An air cylinder's trunnion frame is clamped on four M8 tie rods, and each rod is split just behind the frame. We need the nut that joins the two halves and clamps the frame's rear face, where the rod passes through an 8.5 mm hole. The rod ends have 0.5 mm chamfers and must stay 1 mm apart, so that they can't jam against each other. Each joint carries up to 740 N at proof pressure, on top of tightening. The rod's axis lies 36.8 mm from the axis of a 55 mm tube, and the nut has to turn freely beside it. 6,000 are needed a year, for indoor use in machines.

The nut must give each rod end the full strength of a normal M8 nut, which is 6.8 mm high. At 17 mm long, with a 1 mm gap in the middle, each rod enters by 8 mm. Less its chamfer, that is 7.5 mm of full thread.

I use hexagon bar 12 mm across flats. Its corners reach 7 mm from the rod's axis, and the tube's surface is 9.3 mm away, so the nut turns with 2.3 mm to spare. The section round the thread is about 74 mm², so 740 N makes only 10 MPa.

Free-cutting steel suits a part that is sawn, faced, chamfered and tapped right through in one size. Both ends have the same 30° chamfer, so it can't be fitted the wrong way round. It is blackened against rust.

The model, in build123d:

```python
"""Long nut."""

from math import cos, hypot, radians, tan
from build123d import *

M8 = (8, 1.25, 6.8)
YOKE_NUT_AF = 12
LONG_NUT_L = 17


def chamfered(contour):
    """The contour's plain points, with each corner that has a chamfer cut off."""
    points = []
    for k, (d, z, *size) in enumerate(contour):
        for other in (contour[k - 1], contour[(k + 1) % len(contour)]) if size else ():
            share = size[0] / hypot((other[0] - d) / 2, other[1] - z)
            points.append((d + (other[0] - d) * share, z + (other[1] - z) * share))
        if not size:
            points.append((d, z))
    return points


def half_section(contour, plane=Plane.XY):
    """The closed contour as a sketch, ready to revolve about the plane's normal."""
    with BuildSketch(Plane(plane.origin, plane.x_dir, -plane.y_dir)) as sketch:
        with BuildLine():
            Polyline([(d / 2, z) for d, z in chamfered(contour)], close=True)
        make_face()
    return sketch.sketch


def nut_contour(flats, height):
    corners = flats / cos(radians(30)) + 0.1
    drop = (corners - flats + 0.2) / 2 * tan(radians(30))
    return [(flats - 0.2, 0), (corners, drop), (corners, height - drop), (flats - 0.2, height)]


thread = M8
flats = YOKE_NUT_AF
height = LONG_NUT_L

with BuildPart() as nut:
    with BuildSketch():
        RegularPolygon(flats / 2, 6, major_radius=False)
    extrude(amount=height)
    revolve(half_section([(thread[0], 0), *nut_contour(flats, height), (thread[0], height)]), Axis.Z, mode=Mode.INTERSECT)

result = nut.part
```
